- Keeps one row of rollers in order between a sliding gripper finger and its rail, and lets the row be fitted as a unit.
- Datum: middle of the row; x along it, y from finger to rail.
- Rollers: four, 2 mm diameter by 1.9 mm long, 2.7 mm apart, their axes slanted 45° to alternate sides.
- Gap between finger and rail: 0.5 mm, y −0.25 to 0.25. Each side has a 90° V-race whose flanks are 1.0 mm from the row's centre.
- The row slides in from one end. Discs on the finger's ends then stop the rollers; the discs come no nearer than y −0.55, and the cage may run past them.
- A soft cover lies 2.4 mm above the row's centre.
- It carries no working load. Grease, dry air.
- 12,000 a year.

Small loads, 12,000 pieces and a snap fit point to injection moulding, in PA6, which gives enough to let a roller in and close behind it.

The body is a strip 0.4 mm thick, which leaves 0.05 mm on each side of the 0.5 mm gap. It is 4.2 mm high, 0.3 mm under the cover. At 11.4 mm long it has material beyond the end rollers, and it is thin enough to slide past the end discs.

Each pocket is the roller's own shape, slanted 45° and 0.04 mm larger all round. The strip closes over the roller's rims, so the roller can neither fall out nor turn to the wrong slant while the row is pushed in.

Between the rollers stand 1.6 mm square blocks, turned to match the races. They stiffen the strip between its pockets and stay 0.2 mm off the flanks.

The model, in CadQuery:

```python
"""Cage. The origin is in the row's middle. Each roller snaps into its pocket, and is kept there at its slant."""

import cadquery as cq

EDGE = 0.5
ROLLER_D = 2
ROLLER_L = 1.9
ROLLER_PITCH = 2.7
ROLLERS = 4
CAGE_L, CAGE_H, CAGE_T, CAGE_PLAY = 11.4, 4.2, 0.4, 0.04  # a strip whose slanted pockets close over each roller's rims
SPACER = 1.6  # square blocks on that strip, which stand in the races between the rollers
ROW = [((k - (ROLLERS - 1) / 2) * ROLLER_PITCH, 45 * (-1) ** k) for k in range(ROLLERS)]
POCKET_D, POCKET_L = ROLLER_D + 2 * CAGE_PLAY, ROLLER_L + 2 * CAGE_PLAY

cage = cq.Workplane("XY").box(CAGE_L, CAGE_T, CAGE_H).edges("|Y").fillet(EDGE)

for x, _ in ROW[:-1]:
    spacer = (
        cq.Workplane("XY")
        .box(ROLLER_PITCH - POCKET_D - 2 * CAGE_PLAY, SPACER, SPACER)
        .rotate((0, 0, 0), (1, 0, 0), 45)
        .translate((x + ROLLER_PITCH / 2, 0, 0))
    )
    cage = cage.union(spacer)

for x, slant in ROW:
    pocket = (
        cq.Workplane("XY")
        .cylinder(POCKET_L, POCKET_D / 2)
        .rotate((0, 0, 0), (1, 0, 0), slant)
        .translate((x, 0, 0))
    )
    cage = cage.cut(pocket)

result = cage
```
